Fifty rails a year are needed for the battery chassis inside an underwater vehicle, where each spans 419 mm between two 3 mm end plates and takes one M4 x 12 screw at each end. From its middle, a deck is screwed down on top at ±60 and ±185 mm, a battery tray hangs below from ±45 and ±170 mm, and a small switch board stands over one rail at 129.5 and 163.5 mm aft, all by M3 threads. It carries 32 N spread along its length, three times that in a snatch, in dry air.

A plain square bar gives flat seats above and below and needs no machining beyond holes, so I saw 10 mm square 6061-T6 to 419 mm, then drill and tap it in a jig.

As a simple beam under 32 N it sags 0.5 mm, even without help from the deck and tray. In a snatch of 96 N the bending moment is 96 x 419 / 8 = 5,030 N mm. Where an M3 hole takes 3 of the 10 mm width, that gives about 43 MPa, a small part of the alloy's yield.

The M3 holes are tapped right through, so the same row of threads can be used from the top for the deck and from below for the tray. The two sets are staggered, and no screw meets another. Both rails get the switch board's holes, which makes them one piece to stock. The end threads are 10.2 mm deep, enough for what an M4 x 12 leaves after the plate.

The part in CadQuery (millimetres):

```python
"""Chassis rail."""

import math
import cadquery as cq

MAIN_TUBE_Y = 500
SPIGOT_LENGTH = 32
PLATE_TAP = (4, 10.2, 12.5)  # size, thread and depth for an M4 x 12 through a 3 plate
CHASSIS_Y = MAIN_TUBE_Y + SPIGOT_LENGTH
PLATE_THICK = 3
RAIL = 10
RAIL_LENGTH = 419
BAY_Y = CHASSIS_Y + PLATE_THICK + RAIL_LENGTH / 2  # the middle of the battery bay
DECK_SCREWS = (-185, -60, 60, 185)
TRAY_SCREWS = (-170, -45, 45, 170)
REED_Y = 598
REED_SCREWS = (-17, 17)
COARSE = {3: 0.5, 4: 0.7, 5: 0.8, 8: 1.25, 10: 1.5, 12: 1.75}


def tapped(size, thread, depth):
    """A tapped hole's cutter, from the origin along +Y, with a drill point at its end."""
    r = (size - COARSE[size]) / 2
    tip = r / math.tan(math.radians(59))
    return (
        cq.Workplane("XY")
        .polyline([(0, 0), (size / 2, 0), (size / 2, thread), (r, thread), (r, depth), (0, depth + tip)])
        .close()
        .revolve(360, (0, 0, 0), (0, 1, 0))
    )


REED_POSTS = [REED_Y - BAY_Y + y for y in REED_SCREWS]
BAR_END_HOLE = tapped(*PLATE_TAP).translate((0, -RAIL_LENGTH / 2, 0))

result = (
    cq.Workplane("XY")
    .box(RAIL, RAIL_LENGTH, RAIL)
    .faces(">Z")
    .workplane(origin=(0, 0, RAIL / 2))
    .pushPoints([(0, y) for y in (*DECK_SCREWS, *TRAY_SCREWS, *REED_POSTS)])
    .hole(3)
    .cut(BAR_END_HOLE)
    .cut(BAR_END_HOLE.mirror("XZ"))
)
```
